- A taut 8.3 mm wire rope leans on this wheel and so holds a safety lock open.
- It turns on two 6203 ball bearings, 40 mm outside and 12 mm wide, which it has to carry and locate.
- A small keeper roller follows the rope. Its surface is 43.5 mm from the wheel's axis, and the rope passes between the two.
- Plates on both sides, inner faces 34 mm apart.
- Rope load up to 860 N, at 10 m/min.
- Works in rain and mortar dust.
- Quantity: 3,000 a year.

The rope needs a groove that centres it, and too little room to climb out. I use a 90 degree vee with a 5 mm root radius, slightly more than the rope's 4.15 mm. The root lies 34.1 mm from the axis, which leaves 9.4 mm to the keeper roller for an 8.3 mm rope. The rim is 84 mm across and passes the roller at 1.5 mm, so the rope cannot slip out between them.

The wheel is 28 mm wide and clears the side plates by 3 mm each side. A bearing is pressed into each face, in a 39.985 mm seat 12 mm deep. Between them stands a 4 mm web with a 35 mm bore, which stops the outer rings and does not touch the inner ones. About 14 mm of steel remains under the groove.

C45 resists the rope's wear better than mild steel. It is turned with groove and seat in one setting, so that the groove runs true, and zinc plated with the seats masked.

The model, in FreeCAD:

```python
"""Sheave."""

import math

import FreeCAD as App
import Part
from FreeCAD import Vector

EDGE = 0.5
BEARING_D = 40
BEARING_W = 12
BEARING_SEAT = BEARING_D - 0.015
SHEAVE_D, SHEAVE_W, VEE, GROOVE_R = 84, 28, 32, 5  # groove for the 8.3 mm working rope
SHEAVE_WEB_D = 35

rim, side = SHEAVE_D / 2, SHEAVE_W / 2

# a 90 degree vee with a round root
tangent = GROOVE_R / math.sqrt(2)
lower = Vector(VEE + tangent, 0, -tangent)
root = Vector(VEE + GROOVE_R * (math.sqrt(2) - 1), 0, 0)
upper = Vector(VEE + tangent, 0, tangent)
flanks = Part.makePolygon(
    [upper, Vector(VEE + side, 0, side), Vector(VEE + side, 0, -side), lower]
)
profile = Part.Wire([Part.Arc(lower, root, upper).toShape()] + flanks.Edges)
groove = Part.Face(profile).revolve(Vector(0, 0, 0), Vector(0, 0, 1), 360)

sheave = Part.makeCylinder(rim, SHEAVE_W, Vector(0, 0, -side))
sheave = sheave.makeChamfer(
    EDGE, [e for e in sheave.Edges if isinstance(e.Curve, Part.Circle)]
)
sheave = sheave.cut(groove)

# web bore, with a bearing seat from each side
sheave = sheave.cut(Part.makeCylinder(SHEAVE_WEB_D / 2, SHEAVE_W, Vector(0, 0, -side)))
for z in (side - BEARING_W, -side):
    sheave = sheave.cut(Part.makeCylinder(BEARING_SEAT / 2, BEARING_W, Vector(0, 0, z)))

result = sheave.removeSplitter()
Part.show(result)
```
